The cutting motor of a robotic mower stands upright in a cup, and this part closes the cup. Take the cup's top face as zero.

The cup's bore is 56 mm and its rim 67 mm across. Four bosses for 2.9 mm screws stand on a 74 mm circle, at 45° to the mower's axis. An O-ring of 58 mm bore and 2 mm cord goes between the faces. The motor's lead needs the space in the cup from 3 mm below zero downward.

Cup and motor float up and down under the roof of a well, which is 34 mm above zero at the middle setting. Upward travel from there must end after 25 mm, and this part is what meets the roof. If the mower grounds on a stump, up to 310 N goes through that contact.

Hosing and wet clippings are normal. 30,000 a year.

The part has two jobs, sealing and ending the travel, and one moulding does both. PA6-GF30 keeps its flange stiff between the four screws.

The flange is 3.6 mm thick and follows the rim, with a lobe at each screw. A groove 1.5 mm deep holds the 2 mm cord, so the ring is squeezed by a quarter once the faces meet. Inside it a collar reaches 3 mm into the bore with less than 0.2 mm around it. That centres the cap before the screws go in.

The roof is 34 mm up and the travel 25 mm, so the stop must stand 9 mm high. It is a central knob, 16 mm across at its top. It is hollow from below, which avoids a thick lump that would sink and slow the cycle. Its wall still has 113 mm² of section: 310 / 113 = 2.7 MPa. The flange is the weaker place. As a plate held up at its rim and pressed in the middle, it sees about 3 x 310 / (2π x 3.6²) x 2.7 = 31 MPa, which this material bears. Knob, collar and groove all draw along one axis, so the mould needs no slides.

CAD program (build123d, mm):

```python
"""Cup cap. Its knob meets the well's roof when the deck has floated right up.

The cup's top face, the brief's zero, lies here at z = 146, and the cup's axis at x = 148, y = 0. z points up.
"""

import math
from build123d import *

CLEAR = {4.2: 4.8, 3.5: 4.0, 2.9: 3.4}
WELL_ROOF = 180
FLOAT = 25
DISC_X = 148
CUP_Z = (71.5, 146)
CUP_R = 31
CAP_PCD = 74
CUT = Mode.SUBTRACT


def tan(degrees):
    return math.tan(math.radians(degrees))


def polar(radius, degrees):
    return radius * math.cos(math.radians(degrees)), radius * math.sin(math.radians(degrees))


def outline(corners, inset=0.0, w=0.0):
    """A closed wire of lines and arcs at height w, set in by inset."""
    spots = [Vector(c[0], c[1], w) for c in corners]
    hand = math.copysign(1, sum(a.cross(b).Z for a, b in zip(spots, spots[1:] + spots[:1])))
    ends = []
    for k, spot in enumerate(spots):
        come, go = (spot - spots[k - 1]).normalized(), (spots[(k + 1) % len(spots)] - spot).normalized()
        turn = math.atan2(come.cross(go).Z, come.dot(go))
        left = Vector(-come.Y - go.Y, come.X + go.X).normalized()
        tip = spot + left * (hand * inset / math.cos(turn / 2))
        radius = max(corners[k][2] - hand * math.copysign(1, turn) * inset, 0.3) if corners[k][2] else 0
        reach = radius * abs(math.tan(turn / 2))
        ends.append((tip - come * reach, tip + left * math.copysign(radius / math.cos(turn / 2) - radius, turn), tip + go * reach, radius))
    edges = []
    for k, (start, middle, end, radius) in enumerate(ends):
        if radius:
            edges.append(Edge.make_three_point_arc(start, middle, end))
        edges.append(Edge.make_line(end, ends[(k + 1) % len(ends)][0]))
    return Wire(edges)


def turned(profile, spot=(0, 0), at=Plane.XY):
    """A profile of (radius, w) or (radius, w, corner radius), revolved about w through the spot."""
    section = Plane.XZ * Face(outline([(*p, 0)[:3] for p in profile]))
    return at * Pos(*spot) * Solid.revolve(section, 360, Axis.Z)


def peg(d, root, tip, spot=(0, 0), draft=0.7, at=Plane.XY):
    """A boss, or the pin that forms a hole: d across at its tip, wider toward its root."""
    return turned([(0, root), (d / 2 + abs(tip - root) * tan(draft), root), (d / 2, tip), (0, tip)], spot, at)


def rod(d, w0, w1, spot=(0, 0), at=Plane.XY):
    return peg(d, w0, w1, spot, 0, at)


DISC_AT = (DISC_X, 0)


def ring_of(count, pcd, first=0.0, centre=(0, 0)):
    return [(centre[0] + u, centre[1] + v) for u, v in (polar(pcd / 2, first + 360 * k / count) for k in range(count))]


def cap_screws():
    return ring_of(4, CAP_PCD, 45, DISC_AT)


def cup_rim(z0, z1):
    return [rod(2 * CUP_R + 5, z0, z1, DISC_AT)] + [rod(9, z0, z1, spot) for spot in cap_screws()]


z, knob = CUP_Z[1], WELL_ROOF - FLOAT
with BuildPart() as cap:
    add(cup_rim(z, z + 3.6))
    add([peg(16, z + 1, knob, DISC_AT, 3), turned([(25.4, z + 1), (25.6, z - 3), (27.2, z - 3), (27.8, z - 2), (27.85, z + 1)], DISC_AT)])
    add([peg(11, z - 1, knob - 2.5, DISC_AT, 3), turned([(28.9, z - 0.01), (31.6, z - 0.01), (31.5, z + 1.5), (29, z + 1.5)], DISC_AT)], mode=CUT)
    add([rod(CLEAR[2.9], z - 1, z + 5, spot) for spot in cap_screws()], mode=CUT)

result = cap.part
```
